This sleeve turns a mask aligner's wafer and guides its lift. 30 a year.

Datum: the bearing frame's top, z = 0, on the axis.

- Bearings 25 x 37 x 7 at z = -9 to -2 and -21 to -14, under a Ø34 opening. Between them lie two spacers, the inner 0.08 shorter than the outer. An M24 x 0.75 nut, 5 thick, clamps their inner rings from below. Floor at -26.5.
- Preloaded ball bush Ø18 x 30, z = -22 to 8; a press fit would spoil its preload. A Ø12 quill slides in it.
- The chuck's socket, Ø66, sinks to z = 24, its Ø56 foot to 21.
- Front: an M6 arm at z = 7, shoulder at y = -36, pushed with 18 N at y = -58. Above it at z = 15, an M5 key, head Ø7 x 3, seated at y = -32.5.
- Back: a probe bracket at y = 36, two M3 screws at x = ±7.5, z = 9.
- A ring below reaches z = 0.8. Four M4 screws, heads Ø7, pass from above on Ø84.

Contact at the wafer's edge tips it with 47 N x 50 mm.

Everything here hangs on two coaxial fits. The journal is Ø25.01, a light press in the bearings' 25 mm rings, so the sleeve can't shake in them. The bearings' own play goes when the nut draws the inner rings together over their shorter spacer. The bush's seat is Ø18.02 and takes retaining compound, which leaves its preload alone. Both are finished in one holding, so the wafer rises along the axis that it turns about.

Edge contact gives 2350 N mm. Over the 12 mm between the bearings' middles that is about 200 N on each, little for this size. A Ø28.5 shoulder passes through the frame's opening and seats the upper ring; the M24 thread below is smaller than the journal, so the rings slide on.

The head starts at z = 1, just clear of the ring. At Ø76 it lets the M4 heads pass with 0.5 mm to spare. Flats at y = ±36 seat the arm and the bracket, and the key's head sinks into its own recess. A Ø68 recess on top takes the socket's foot, and its rim covers the gap.

C45 steel is turned from bar, then the flats are milled and the holes drilled and tapped.

The part in CadQuery (millimetres):

```python
"""Theta sleeve. Turns in the two bearings and carries the quill's ball bush; z = 0 is the underside of its head."""

import cadquery as cq

PITCH = {2: 0.4, 3: 0.5, 4: 0.7, 5: 0.8, 6: 1, 8: 1.25, 10: 1.5, 12: 1.75}
BOND_GAP = 0.02  # the ball bush is set in retaining compound, as a press fit would spoil its preload
FOOT_H, BASE_T = 35, 45  # height of the aligner's feet, thickness of its base
DECK = FOOT_H + BASE_T
SLIDE_T = 13
SLIDE_GAP = 1
SCAN_BASE_T = 8
SADDLE_Z = DECK + SCAN_BASE_T + SLIDE_GAP
TABLE_Z = SADDLE_Z + SLIDE_T + SLIDE_GAP
TABLE_TOP = TABLE_Z + SLIDE_T
PAD_H = 6
CROSS_Z = TABLE_TOP + PAD_H + SLIDE_GAP
TOP_SLIDE_Z = CROSS_Z + SLIDE_T + SLIDE_GAP
HOUSING_Z = TOP_SLIDE_Z + SLIDE_T
HOUSING_H = 21
KEY_D, KEY_L, KEY_THREAD = 4, 30, 9
FRAME_Z = HOUSING_Z + HOUSING_H
FRAME_FLANGE = 8
FRAME_H = 24
BEARING_BORE = 25
BEARING_W = 7
BEARING_SEATS = (3, FRAME_H - BEARING_W - 2)
RING_Z = FRAME_Z + FRAME_FLANGE
RING_D = 76
THETA_Z = RING_Z + 23
SLEEVE_Z, SLEEVE_H, SLEEVE_FLAT, SLEEVE_FLOOR = FRAME_Z + FRAME_H + 1, 27, 36, 19
RAM_KEY_Z = SLEEVE_Z + 14
RAM_KEY_SEAT = KEY_L + 2.5
QUILL_D = 12
BALL_BUSH_D = 18
BALL_BUSH_TOP = SLEEVE_Z + 7
SOCKET_D = 66
PROBE_SCREWS = [(-7.5, 8), (7.5, 8)]


def drill(places, d, depth):
    return places.circle(d / 2).extrude(-depth)


def tap(places, d, depth):
    """Blind tapped holes: the core is drilled three pitches past the thread."""
    pitch = PITCH[d]
    return drill(places, d, depth).union(drill(places, d - pitch, depth + 3 * pitch))


def turned(start, *steps, edge=0.3):
    """A stepped shaft along z: each step is a diameter and the z where it ends. Outer corners are chamfered."""
    radii, profile, z = [0, *[d / 2 for d, _ in steps], 0], [(0, start)], start
    for before, radius, after, (_, end) in zip(radii, radii[1:], radii[2:], steps):
        profile += [(radius - edge, z), (radius, z + edge)] if radius - before > 1.5 * edge > 0 else [(radius, z)]
        profile += [(radius, end - edge), (radius - edge, end)] if radius - after > 1.5 * edge > 0 else [(radius, end)]
        z = end
    return cq.Workplane("XZ").polyline([*profile, (0, z)]).close().revolve(360, (0, 0, 0), (0, 1, 0))


def stud(d, shoulder, pitch):
    """Steps of a thread that runs up to a shoulder and ends in a relief."""
    return (d, shoulder - 2 * pitch), (round(d - 1.5 * pitch, 1), shoulder)


foot, shoulder = [FRAME_Z + z - SLEEVE_Z for z in (BEARING_SEATS[0], BEARING_SEATS[1] + BEARING_W)]
body = turned(foot - 5, *stud(24, foot + 0.5, 0.75), (BEARING_BORE + 0.01, shoulder), (28.5, 0), (RING_D, SLEEVE_H))  # k5
body = body.intersect(cq.Workplane("XY").box(2 * RING_D, 2 * SLEEVE_FLAT, 2 * RING_D))

bottom = cq.Workplane("XY", origin=(0, 0, foot - 5))
top = cq.Workplane("XY", origin=(0, 0, SLEEVE_H))
body = (
    body.cut(drill(top, QUILL_D + 2, SLEEVE_H - foot + 5))
    .cut(bottom.circle((BALL_BUSH_D + BOND_GAP) / 2).extrude(BALL_BUSH_TOP - SLEEVE_Z - foot + 5))
    .cut(drill(top, SOCKET_D + 2, SLEEVE_H - SLEEVE_FLOOR))
)

theta_screw = cq.Workplane("XZ", origin=(0, -SLEEVE_FLAT, THETA_Z - SLEEVE_Z))
key_seat = cq.Workplane("XZ", origin=(0, -RAM_KEY_SEAT, RAM_KEY_Z - SLEEVE_Z))
key_mouth = cq.Workplane("XZ", origin=(0, -SLEEVE_FLAT, RAM_KEY_Z - SLEEVE_Z))
probe_screws = cq.Workplane("ZX", origin=(0, SLEEVE_FLAT, 0)).pushPoints([(z, x) for x, z in PROBE_SCREWS])

result = (
    body.cut(tap(theta_screw, 6, 8.5))
    .cut(tap(key_seat, 5, KEY_THREAD + 1.5))
    .cut(drill(key_seat, KEY_D, RAM_KEY_SEAT))
    .cut(drill(key_mouth, 7.5, SLEEVE_FLAT - RAM_KEY_SEAT))
    .cut(tap(probe_screws, 3, 8))
)
```
